A fork cast in soft rubber holds tools on an arm prosthesis. A ratchet buckle on its right flank pulls a strap tight and bends the prongs inward. A screw would tear out of the rubber, so this part must hold the buckle on the prong.

Coordinates in mm: x from the fork's middle outward, y toward its tips, z across its thickness.
- The flank is the plane x = 39.
- The buckle is fixed by one M5 screw along x at y = 51. It has a round boss, 14 across, that sinks 1.8 into the flank. The screw goes into a brass insert, 6 across and 9.5 long.
- The strap pulls the buckle toward the tips with 250 N.
- Hollows in the rubber to be kept clear of: x below 22; z beyond ±14 where y is under 55; and z beyond ±6 where x is 23 to 33 and y is over 57.5.
- It must move with the prong. 100 a year.

Rubber carries a pull only if it is spread, so the part begins as a plate in the flank, 28 by 25 mm and 3.5 mm thick. Over its 700 mm² the 250 N comes to 0.36 MPa.

Behind it a 12 mm boss reaches in to x = 25, 3 mm short of the hollow behind it. It takes the insert in a hole 11 mm deep, which leaves room below for displaced nylon. In a hole as wide as the insert the knurl would have nothing to bite, and the screw could draw the insert out with the buckle. A smaller hole alone is no cure: the brief's insert, 6 mm across, has only 0.5 mm of brass round its M5 thread, too little for a knurl. So the designer who orders the inserts is asked for the usual M5 one of the same length, about 7 mm across its knurl. The hole is 6.4 mm across to suit it, and the knurl bites about 0.3 mm deep all round. If the insert's maker gives another size, the hole follows that. No part is printed before the new insert is settled, for the 6 mm one would lie loose in this hole. At 6.4 mm it leaves 2.8 mm of nylon round it. A 4 mm rib runs from the boss toward the tips and braces it against the strap's pull. The rib is thin enough to lie inside the 12 mm web of rubber there. A 5 mm hole through it fills with rubber at casting, so the part is locked in and does not rely on the bond alone.

A recess 14.6 mm across and 1.8 mm deep takes the buckle's boss, which backs up the screw if the side load ever shifts the buckle. PA12 printing gives plate, rib and boss in one piece.

CAD program (CadQuery, mm):

```python
"""Buckle anchor."""

import cadquery as cq

PRINT_PLAY = 0.3  # round the buckle's boss in its recess
FLANK_X = 39
FLANK_SCREW_Y = 51
FLANK_BOSS_R = 6
INSERT_M5 = (7, 9.5, 11)  # outside of its knurl, length, depth of its hole
INSERT_M5_HOLE_D = 6.4  # narrower than the knurl, which bites into the nylon
ANCHOR_PLATE = (3.5, 42, 70, 25)  # spreads the strap's pull over the flank, and swings with the prong: thickness, from, to, width
ANCHOR_ROOT_X = 25  # its boss and its rib reach in to here
ANCHOR_RIB_T = 4
ANCHOR_KEY_D, ANCHOR_KEY_AT = 5, (31.5, 62)  # the rubber runs through this hole in the rib
BUCKLE_BOSS = (7, 1.8)  # radius, depth in the flank


def anchor_blank():
    """A plate in the flank of the right prong, with a boss and a keyed rib that lie deep in the rubber."""
    thickness, start, end, width = ANCHOR_PLATE
    plate = (
        cq.Workplane("YZ", origin=(FLANK_X, (start + end) / 2, 0))
        .rect(end - start, width)
        .extrude(-thickness)
        .edges("|X")
        .fillet(4)
    )
    boss = (
        cq.Workplane("YZ", origin=(ANCHOR_ROOT_X, FLANK_SCREW_Y, 0))
        .circle(FLANK_BOSS_R)
        .extrude(FLANK_X - ANCHOR_ROOT_X)
    )
    rib = (
        cq.Workplane("XY")
        .moveTo(ANCHOR_ROOT_X + 1, FLANK_SCREW_Y)
        .lineTo(ANCHOR_ROOT_X + 1, end - 1 - 6)
        .tangentArcPoint((ANCHOR_ROOT_X + 1 + 6, end - 1), relative=False)
        .lineTo(FLANK_X - 1, end - 1)
        .lineTo(FLANK_X - 1, FLANK_SCREW_Y)
        .close()
        .moveTo(*ANCHOR_KEY_AT)
        .circle(ANCHOR_KEY_D / 2)
        .extrude(ANCHOR_RIB_T / 2, both=True)
    )
    return plate.union(boss).union(rib)


def make_buckle_anchor():
    return (
        anchor_blank()
        .copyWorkplane(cq.Workplane("YZ", origin=(FLANK_X, 0, 0)))
        .pushPoints([(FLANK_SCREW_Y, 0)])
        .cboreHole(
            INSERT_M5_HOLE_D,
            2 * (BUCKLE_BOSS[0] + PRINT_PLAY),
            BUCKLE_BOSS[1],
            depth=BUCKLE_BOSS[1] + INSERT_M5[2],
        )
    )


result = make_buckle_anchor()
```
